Dust leaves a sanding robot through a round pipe in its side. This part shuts the pipe, and swings 90 degrees on an upright pivot to open it.

- Pipe: 168 mm outside, 160 mm inside.
- A foam ring, 174 mm outside and 144 mm inside, is glued to the part's inner face. It needs a 3 mm gap between part and pipe when shut.
- The swinging arm comes from the front and is welded to the outer face, lapping 40 mm over it.
- A fixed ear on the pipe, on the side away from the pivot, has a 10 mm eye 107 mm from the pipe's axis. A padlock must be able to join the part to it.
- The blower may draw up to 8 kPa in the bin.
- Passers-by may pull at it, and hands touch its edge.
- 100 a year.

Suction holds the flap shut: 8 kPa on the 160 mm bore is 161 N. A flat disc of 4 mm S235 bends only about 0.02 mm under that, so the foam is squeezed evenly. The ear needs the thickness more, since somebody may lever at the padlock.

The disc is 176 mm across, which backs the whole foam ring and laps 4 mm over the pipe's outside. The ear is cut in one piece with it, so no weld can be broken off. It is 30 mm wide, reaches 122 mm from the centre, and has its 10 mm eye at 107 mm to match the fixed one. That leaves 10 mm of steel round the eye.

Laser cutting makes the whole outline. Tumbling then takes the sharpness off the edge before the arm is welded on and the part is powder coated.

The model, in FreeCAD:

```python
"""Flap. The origin is on the pipe's axis at the robot's wall, 44 behind the pipe's open end; z points outward and x toward the ear."""

import FreeCAD as App
import Part
from FreeCAD import Vector

OUTLET_L = 44
FLAP_GAP = 3
FLAP_D = 176
FLAP_T = 4
EAR_R, EAR_W, EAR_EYE = 122, 30, 10  # an ear on the flap and one on the outlet take a padlock


def padlock_ear(z, thickness):
    ear = Part.makeBox(EAR_R, EAR_W, thickness, Vector(0, -EAR_W / 2, z))
    corners = [
        e for e in ear.Edges
        if e.CenterOfMass.x > EAR_R - 0.1 and abs(e.CenterOfMass.y) > EAR_W / 2 - 0.1
    ]
    ear = ear.makeFillet(10, corners)
    eye = Part.makeCylinder(EAR_EYE / 2, thickness + 2, Vector(EAR_R - EAR_W / 2, 0, z - 1))
    return ear.cut(eye)


face = OUTLET_L + FLAP_GAP
disc = Part.makeCylinder(FLAP_D / 2, FLAP_T, Vector(0, 0, face))

result = disc.fuse(padlock_ear(face, FLAP_T)).removeSplitter()
Part.show(result)
```
